A ski trainer's flywheel disc needs a true and firm seat on its 12 mm axle. Measured forward from the front face of the axle's bearing, the axle projects 32 mm, and its last 4 mm tapers. A 4 mm wide key lies from 12 to 30 mm, its top 7.5 mm from the axis. The bearing's inner ring is 17 mm across, and nothing may rub on the shield outside it. The bearing's cup stands still and reaches 4 mm in front of the bearing, as a collar 28.4 mm across inside and 34 mm outside. The disc is 5 mm thick, with its rear face at 14 mm, a 24 mm bore and four 6.6 mm holes on a 47 mm circle. Torque reaches 31 N m when both hands pull at their hardest. Make 15,000 a year.

A wobbling disc cannot be balanced well, so bore, spigot and flange face are turned true to one another from free-cutting steel 11SMnPb30, then zinc plated.

The 11.96 mm bore presses on the 12 mm axle over 27.5 mm, up to its taper, and a broached keyway backs the grip. The keyway clears the key's top by 0.3 mm, so the key cannot push the hub off centre.

A 23.98 mm spigot centres the disc within 0.01 mm. The flange, 60 mm across and 6 mm thick, has four M6 threads; at 31 N m each screw takes only 31 / 0.0235 / 4 = 330 N. Towards the bearing the hub ends in a nose 15 mm across and 1 mm long, which touches the inner ring and stays off the shield. Small chamfers lead the axle in and the disc on.

The part in CadQuery (millimetres):

```python
"""Hub. Z points forward along the axle; z = 0 lies 4 mm behind the bearing's front face."""

import cadquery as cq

AXLE_D = 12
AXLE_FRONT = 36
KEY_W = 4
KEYWAY = 7.8
HUB_D, HUB_FLANGE, HUB_BACK, HUB_PCD, HUB_SHOULDER, HUB_NOSE = 24, 60, 12, 47, 4, 15
HUB_BORE, SPIGOT = AXLE_D - 0.04, HUB_D - 0.02
DISC_AT = 18

bore, r = HUB_BORE / 2, SPIGOT / 2
part = (
    cq.Workplane("XZ")
    .polyline([
        (bore, AXLE_FRONT), (r - 0.5, AXLE_FRONT), (r, AXLE_FRONT - 0.5), (r, DISC_AT),
        (HUB_FLANGE / 2, DISC_AT), (HUB_FLANGE / 2, HUB_BACK), (HUB_D / 2, HUB_BACK),
        (HUB_D / 2, HUB_SHOULDER + 1), (HUB_NOSE / 2, HUB_SHOULDER + 1), (HUB_NOSE / 2, HUB_SHOULDER),
        (bore + 0.5, HUB_SHOULDER), (bore, HUB_SHOULDER + 0.5),
    ])
    .close()
    .revolve(360, (0, 0, 0), (0, 1, 0))
)
keyway = cq.Workplane("XY").box(KEYWAY, KEY_W, AXLE_FRONT, centered=(False, True, False))
holes = cq.Workplane("XY").polarArray(HUB_PCD / 2, 45, 360, 4).circle(6 / 2).extrude(DISC_AT)

result = part.cut(keyway).cut(holes)
```
